One side of a toy robot's lifting fork turns on a fixed pin. This wall holds the pin.

Use y rearward from the caster and z from the floor. The wall stands on a foot plate, top at z 24.3, 3 mm thick, with slots 9 x 3 mm at y 4.5 and -19.5. Another plate reaches under a corner of the rear slot, so nothing may come through there; the front one is open below. At the rear, a cross strip's front face is at y 9.5; it is 3 mm thick, with an upright slot 9 x 3 mm centred on z 56.3.

The pin is 6 mm thick, at y -20, z 37, square to the wall. Along its rear side runs a flat, 2.1 mm from its axis. Its head, 8 mm wide, lies on the wall's outer face. On the inner face sits a loose sleeve, 14 mm wide and 4.4 mm long, which a clip on the pin keeps there with 0.3 mm of play. The pin must not turn or tip visibly. The fork arm runs on it 11 mm from the wall's middle, and a collision pushes there with 28 N rearward. Assembly is by a child, without tools. We need 300 a year.

Slots 3 mm wide on two sides set the thickness, and the rest is outline: laser-cut MDF, 46.5 mm long and 37 mm high without its tabs.

The pin's hole is 5.95 mm, slightly tight on the 6 mm pin, so that it neither turns nor rattles. The pin's flat is 4.28 mm wide and faces rearward, so a collision presses only on the 1.67 mm beside it, with 28 / (1.67 x 3) = 5.6 MPa; MDF bears some 10 MPa.

The collision also tips the pin, with 28 x 11 = 308 N mm. The hole alone can't hold that: even over the pin's full width, its edges would see 6 x 308 / (5.95 x 3 x 3) = 35 MPa. The pin's head and the sleeve must take it on the wall's faces. From the head's front edge to the sleeve's rear edge is about 11 mm, so each presses there with some 28 N. The clip's play lets the pin tip by at least 0.3 / 11, or 1.6 degrees, before they bear; whether that shows, or wears the hole loose, needs a trial.

Two tabs go down into the foot plate and one back into the cross strip. Each is 0.05 mm longer than its slot and has a lead-in. The rear foot tab is only 2.8 mm deep and ends above the plate below. The front one is 4.5 mm deep, for a surer hold where the collision pulls: 28 N acts 12.7 mm above the foot, and with tabs 24 mm apart this lifts the front one with 15 N. Seating such a tab takes about 35 N, so friction should hold; that needs a trial.

The part in build123d (millimetres):

```python
"""Tool wall."""

from build123d import *

CUT = Mode.SUBTRACT
SHEET = 3                 # set to the batch of MDF before cutting
GRID = 12
CROSS = 9                 # length of a slot
GRIP = 0.05               # a tab is so much longer than its slot, with the kerf set on a test piece: some 35 N seat it
TAB_LEAD, TAB_EASE = 0.6, 0.3     # a tab's lead-in, along and across
WHEEL_D = 65
AXLE_Z = WHEEL_D / 2
GEARBOX_H = 22.4
BASE_TOP = AXLE_Z - GEARBOX_H / 2
WALL_BOTTOM, WALL_TOP, WALL_REAR = BASE_TOP + SHEET, 61.3, 9.5
TOOL_WALL_FRONT = -37
WALL_FEET = (4.5, 4.5 - 2 * GRID)
BRIDGE_Z = 56.3
PIVOT_Y = -20
PIVOT_Z = 37
PIVOT_D = 6


def outline(*corners):
    """A closed outline through (x, y) or (x, y, corner radius)."""
    with BuildSketch() as sketch:
        points = [c[:2] for c in corners]
        area = sum(a[0] * b[1] - a[1] * b[0] for a, b in zip(points, points[1:] + points[:1]))
        Polygon(*(points if area > 0 else points[::-1]), align=None)
        for x, y, *radius in corners:
            if radius:
                fillet(sketch.vertices().sort_by_distance((x, y, 0))[0], radius[0])
    return sketch.sketch


def mirrored(*corners):
    """The corners of a half outline, and those of its other half."""
    return [*corners, *((-x, *rest) for x, *rest in reversed(corners) if x)]


def plain_tab(length):
    """A tab for a slot, along -y from y = 0."""
    half = (CROSS + GRIP) / 2
    return outline(*mirrored((half, 0), (half, TAB_LEAD - length), (half - TAB_EASE, -length)))


def wall_outline(front):
    """A side wall with two tabs for the foot plate and one for the cross strip; x runs to the rear, y up."""
    shape = outline((WALL_REAR, WALL_BOTTOM), (WALL_REAR, WALL_TOP), (front, WALL_TOP, 4), (front, WALL_BOTTOM, 3))
    with BuildSketch() as sketch:
        add(shape)
        for y, length in zip(WALL_FEET, (SHEET - 0.2, SHEET + 1.5)):  # the rear tab ends above the plate below
            with Locations((y, WALL_BOTTOM)):
                add(plain_tab(length))
        with Locations(Location((WALL_REAR, BRIDGE_Z), 90)):
            add(plain_tab(SHEET))
    return sketch.sketch


with BuildPart() as part:
    with BuildSketch():
        add(wall_outline(TOOL_WALL_FRONT))
        with Locations((PIVOT_Y, PIVOT_Z)):  # tight on the pin, so that it neither turns nor rattles
            Circle((PIVOT_D - GRIP) / 2, mode=CUT)
    extrude(amount=SHEET)

result = part.part
```
